The kiosk's big front door is held shut by a single cam lock, fitted through the door's side rim. The rim is only 1.5 mm sheet, so design the reinforcement that sits against its inner face.

Take the lock's axis as datum. The barrel is 19 mm in diameter with two flats 16 mm apart, facing front and rear, and its nut tightens against your part. The door's front skin is 37.5 mm in front of the axis, and the inner liner starts 32.8 mm behind it. Above and below there is plenty of room.

Somebody will pull at the door with 400 N. That force reaches the lock's hook 14 mm above the axis and about 31 mm in from the rim's outer face, so it also twists and tilts the barrel. The barrel mustn't work loose. We need 120 a year.

Pull, twist and tilt all have to pass from a small barrel into thin sheet. A flat plate of S235, 4 mm thick, does that. It is laser cut, welded to rim and skin, and powder coated.

The hole is a double D, 19.2 mm round and 16.2 mm across the flats, so the barrel has 0.1 mm of play a side. A powder coat is 0.06 to 0.1 mm thick and would fill that play, so the hole is plugged while the door is coated. The flats take the twist of 400 N x 14 mm = 5.6 N m, which the nut's friction alone shouldn't be trusted with. The direct pull bears on about 10 x 4 mm of flat, or 10 MPa. In the rim's 1.5 mm alone it would be 26 MPa, before any twist.

The plate is 120 mm high, to spread the tilting moment along the rim. It is 67.3 mm wide: it reaches the skin, where it is welded, and stops 3 mm short of the liner.

CAD program (FreeCAD, mm):

```python
"""Lock plate. Welded to rim and skin, it carries the lock's pull; its flats keep the barrel from turning.

The origin is on the lock's axis, at the rim's inner face; x points to the door's rear, y up and z out through the rim.
The constants that end in _Y are places from front to rear in the whole kiosk, so their differences lie along x here.
"""

import FreeCAD as App
import Part
from FreeCAD import Vector

FRONT_Y = -400
PANEL_T = 1.5
FACE_T = 3
LINER_T = 1.2
SKIN_Y = FRONT_Y + FACE_T + PANEL_T  # inner face of the door's skin
DOOR_BACK = -324
LOCK_Y = -358
LOCK_D = 19
LOCK_FLATS, LOCK_PLATE_T, LOCK_PLATE_H = 16, 4, 120


def block(xs, ys, zs):
    """A box between two values on each axis."""
    return Part.makeBox(xs[1] - xs[0], ys[1] - ys[0], zs[1] - zs[0], Vector(xs[0], ys[0], zs[0]))


def double_d(d, across, zs):
    barrel = Part.makeCylinder(d / 2, zs[1] - zs[0], Vector(0, 0, zs[0]))
    return barrel.common(block((-across / 2, across / 2), (-d / 2 - 1, d / 2 + 1), zs))


plate = block((SKIN_Y - LOCK_Y, DOOR_BACK - LINER_T - 3 - LOCK_Y), (-LOCK_PLATE_H / 2, LOCK_PLATE_H / 2), (-LOCK_PLATE_T, 0))
result = plate.cut(double_d(LOCK_D + 0.2, LOCK_FLATS + 0.2, (-LOCK_PLATE_T, 0)))

Part.show(result)
```
